This is the upright backbone of a clean-room wafer robot's lift. A carriage runs on two rails on its front.
- Datum: the plane under the rails; x from the middle, heights from the lower end.
- It joins a bottom plate and a flange, 348 mm apart. Both have 6.6 mm holes at x ±12 and ±36 and 5 mm dowel holes at ±24, all 8 mm behind the datum.
- Parallel rails: 15 mm wide, 310 long, at x ±30, mid-height 188, each with eight M3 screws at 40 mm pitch. Their blocks pass 4 mm in front of the datum.
- Home sensor: holes at x ±9.5, height 90, base 1.5 mm in front.
- Brake bracket: against the side at x 48, holes for M4 6 mm behind, heights 299 and 309.
- Cable clips, one M2.5 screw each: on the same side, 8 mm behind, heights 31, 146 and 261; on the front at x -8, heights 6 and 50, bases 1.5 mm in front.
- A cover allows 99.6 mm radius about an axis 68 mm in front.
- A crash pulls the bottom plate down with an estimated 1.6 kN at x 68, 50 mm in front.
- 300 a year.

Two rails stay parallel only on one true, stiff face. I mill the spine, 96 x 16 mm and 17.5 mm thick at its land, from 20 mm 6061-T6 plate, and cut the rail seats, their shoulders and both ends in one set-up.

A land 45 mm wide between the rails gives each a shoulder to lie against. It stands 1.5 mm proud, which also sets the sensor's depth, and leaves 2.5 mm under the passing blocks.

The crash load acts 58 mm from the plate's middle and 68 mm to the side. Bending through the thickness gives 1,600 x 58 / 4,096 = 23 MPa, and across the width 1,600 x 68 / 24,576 = 4 MPa. Even with the rail screws' holes taken off, that is about 30 MPa, low for this alloy.

The thickness also leaves 5 mm of metal on either side of the M6 threads in the ends, which are 15 mm deep. The back corners lie at 96.7 mm radius, 2.9 mm inside the cover. Small M2.5 threads take cable clips.

The part in FreeCAD (millimetres):

```python
"""Spine. The plane under the rails is y = 68, and y grows to the back.

The solid's z starts at its lower end; the heights among the constants start 14 mm lower, under the bottom plate.
"""

import FreeCAD as App
import Part
from FreeCAD import Vector


def shifted(points, du=0, dv=0):
    return [(u + du, v + dv) for u, v in points]


def pair(x, y):
    return [(-x, y), (x, y)]


# A place is a hole's mouth and the direction in which it is drilled.
def from_above(z, points):
    return [(Vector(x, y, z), Vector(0, 0, -1)) for x, y in points]


def from_below(z, points):
    return [(Vector(x, y, z), Vector(0, 0, 1)) for x, y in points]


def from_front(y, points):
    return [(Vector(x, y, z), Vector(0, 1, 0)) for x, z in points]


def from_right(x, points):
    return [(Vector(x, y, z), Vector(-1, 0, 0)) for y, z in points]


UNC4, UNF_QUARTER, G_QUARTER = 2.845, 6.35, 13.157  # 4-40 UNC, 1/4-28 UNF and G1/4
PITCH = {2: 0.4, 2.5: 0.45, UNC4: 0.635, 3: 0.5, 4: 0.7, 5: 0.8, 6: 1, UNF_QUARTER: 0.907, G_QUARTER: 1.337}
GRIP = 0.01  # interference of a bearing or a dowel in its seat
DRILL_POINT = 0.3  # length of a 118 degree point, in drill diameters
CAN_TOP = 376
BASE_T = SPIGOT_H = 14
FLANGE_Z = CAN_TOP - SPIGOT_H
SPINE_W, SPINE_T, SPINE_Y, SPINE_LAND = 96, 16, 68, 1.5
LAND_Y, SPINE_MID = SPINE_Y - SPINE_LAND, SPINE_Y + SPINE_T / 2
SPINE_SCREWS = [(x, SPINE_MID) for x in (-36, -12, 12, 36)]
SPINE_DOWEL = 5
SPINE_DOWEL_IN = 8
SPINE_DOWELS = pair(24, SPINE_MID)
RAIL_X = 30
RAIL_W = 15
RAIL_PITCH = 40
RAIL_MID_Z = 202
LAND_W = 2 * RAIL_X - RAIL_W
RAIL_SCREWS = [p for k in range(8) for p in pair(RAIL_X, RAIL_MID_Z + (k - 3.5) * RAIL_PITCH)]
SENSOR_HOLES = 19
LIFT_SENSOR_Z = 104
BRACKET_Z = 308
BRACKET_TOP = 328
BRACKET_SCREWS = [(SPINE_Y + 6, BRACKET_Z + 5), (SPINE_Y + 6, BRACKET_TOP - 5)]
SPINE_MOUNTS = from_right(SPINE_W / 2, [(SPINE_MID, z) for z in (45, 160, 275)]) + from_front(LAND_Y, [(-8, 20), (-8, 64)])


def drill(shape, places, d, depth):
    return shape.cut([Part.makeCylinder(d / 2, depth, p, way) for p, way in places])


def blind(shape, places, d, depth):
    """A drilled hole that ends in the drill's point."""
    tools = []
    for p, way in places:
        point = Part.makeCone(d / 2, 0, DRILL_POINT * d, p + way * depth, way)
        tools.append(Part.makeCylinder(d / 2, depth, p, way).fuse(point))
    return shape.cut(tools)


def core_d(m):
    return round(20 * (m - PITCH[m])) / 20 if m < 4 else round(m - PITCH[m], 1)


def pilot_d(d):
    return round(d - 0.2, 1)


def tap(shape, places, m, depth):
    """A blind thread, with its core hole three pitches deeper."""
    shape = drill(shape, places, m, depth)
    return blind(shape, places, core_d(m), depth + 3 * PITCH[m])


def ream(shape, places, d, depth):
    """A blind reamed hole, with room for the reamer's lead and its chips."""
    shape = drill(shape, places, d, depth)
    return blind(shape, places, pilot_d(d), depth + 0.6)


height = FLANGE_Z - BASE_T
spine = Part.makeBox(SPINE_W, SPINE_T, height, Vector(-SPINE_W / 2, SPINE_Y, 0))
land = Part.makeBox(LAND_W, 2 * SPINE_LAND, height, Vector(-LAND_W / 2, LAND_Y, 0))  # the rails lie against this land's shoulders
spine = spine.fuse(land).removeSplitter()
spine = tap(spine, from_below(0, SPINE_SCREWS) + from_above(height, SPINE_SCREWS), 6, 15)
spine = ream(spine, from_below(0, SPINE_DOWELS) + from_above(height, SPINE_DOWELS), SPINE_DOWEL - GRIP, SPINE_DOWEL_IN)
spine = tap(spine, from_front(SPINE_Y, shifted(RAIL_SCREWS, 0, -BASE_T)), 3, 8)
spine = tap(spine, from_front(LAND_Y, pair(SENSOR_HOLES / 2, LIFT_SENSOR_Z - BASE_T)), 2.5, 5)
spine = tap(spine, from_right(SPINE_W / 2, shifted(BRACKET_SCREWS, 0, -BASE_T)), 4, 8.5)
spine = tap(spine, [(p - Vector(0, 0, BASE_T), way) for p, way in SPINE_MOUNTS], 2.5, 5)

result = spine
Part.show(result)
```
